A quadcopter carries its battery under the hub, and this is the piece the battery rests on. Four hexagon posts hang from the hub, 5.5 across flats and 50 long, with M3 threads in their lower ends. Button-head screws enter these from below, with heads 5.7 across and 1.65 high. Seen from the centre they are at x = ±21, y = ±26, with y fore and aft.

The usual pack is 140 x 45 x 30 mm and 0.45 kg. It stands on its 30 mm edge between the posts, lengthwise. Packs too thick for that gap must go underneath instead. Either way a strap up to 35 mm wide holds the pack. Landings reach 3 g, and the floor is about 120 mm below. The craft flies in damp weather. Quantity is 1,000 a year.

At 3 g the pack presses with 0.45 × 9.81 × 3 = 13 N. Taken as a point load midway along the 52 mm between front and rear posts, that bends the plate with 13 × 52/4 = 169 N mm. Between the strap slots 26 mm are left beside the centre hole, where a 2 mm plate sees about 10 MPa, so 2 mm woven carbon is ample. It is routed.

The outline is 54 x 66 mm, which leaves 4.4 mm or more outside the 3.2 mm post holes. The pack overhangs it fore and aft.

A strap slot of 44 x 5 lies between the two posts of each side. Its inner edge is 18.5 mm from the centre line and the standing pack ends at 15, so the strap drops straight down beside it. The same two slots hold a thicker pack flat under the tray. Against the bare tray, though, that pack would bear on the four screw heads, which stand 1.65 mm proud and can dent its cells. A pad of firm closed-cell EVA foam, 3 mm thick, 34 wide and 66 long, is therefore stuck under the tray between the slots. A strap drawn to 50 N on each side presses it with 100/(34 × 66) = 0.045 MPa. Firm EVA gives by less than a quarter at that, or 0.75 mm, so the pack stays at least 0.6 mm clear of the heads.

Left sharp, the slots' routed carbon edges can cut a tight strap that turns over them, which would drop the pack. These edges are therefore rounded by 0.5 mm on both faces, and sanded smooth. There is an 11 mm hole in the middle.

The part in CadQuery (millimetres):

```python
"""Battery tray. A foam pad of 34 x 66 x 3 is stuck under it, between the strap slots."""

import cadquery as cq

M3_HOLE = 3.2
PLATE_T = 2
TRAY_W, TRAY_L, TRAY_RADIUS, TRAY_HOLE = 54, 66, 0.5, 11
TRAY_SLOT_L, TRAY_SLOT_W, TRAY_SLOT_EDGE = 44, 5, 0.5
POST_PITCH = (42, 52)


def grid(pitch):
    return [(i * pitch[0] / 2, j * pitch[1] / 2) for i in (1, -1) for j in (1, -1)]


POSTS = grid(POST_PITCH)

tray = (
    cq.Workplane("XY")
    .box(TRAY_W, TRAY_L, PLATE_T, centered=(True, True, False))
    .edges("|Z")
    .fillet(TRAY_RADIUS)
    # Strap slots, between the posts of each side
    .faces(">Z")
    .workplane(origin=(0, 0, PLATE_T))
    .rarray(POST_PITCH[0], 1, 2, 1)
    .slot2D(TRAY_SLOT_L, TRAY_SLOT_W, 90)
    .cutThruAll()
)

# The strap turns over the slots' edges, so they are rounded on both faces, before the round holes are made
slot_edges = [edge for face in tray.faces("|Z").vals() for wire in face.innerWires() for edge in wire.Edges()]
tray = tray.newObject(slot_edges).fillet(TRAY_SLOT_EDGE)

tray = (
    tray.faces(">Z")
    .workplane(origin=(0, 0, PLATE_T))
    .hole(TRAY_HOLE)
    .faces(">Z")
    .workplane(origin=(0, 0, PLATE_T))
    .pushPoints(POSTS)
    .hole(M3_HOLE)
)

result = tray
```
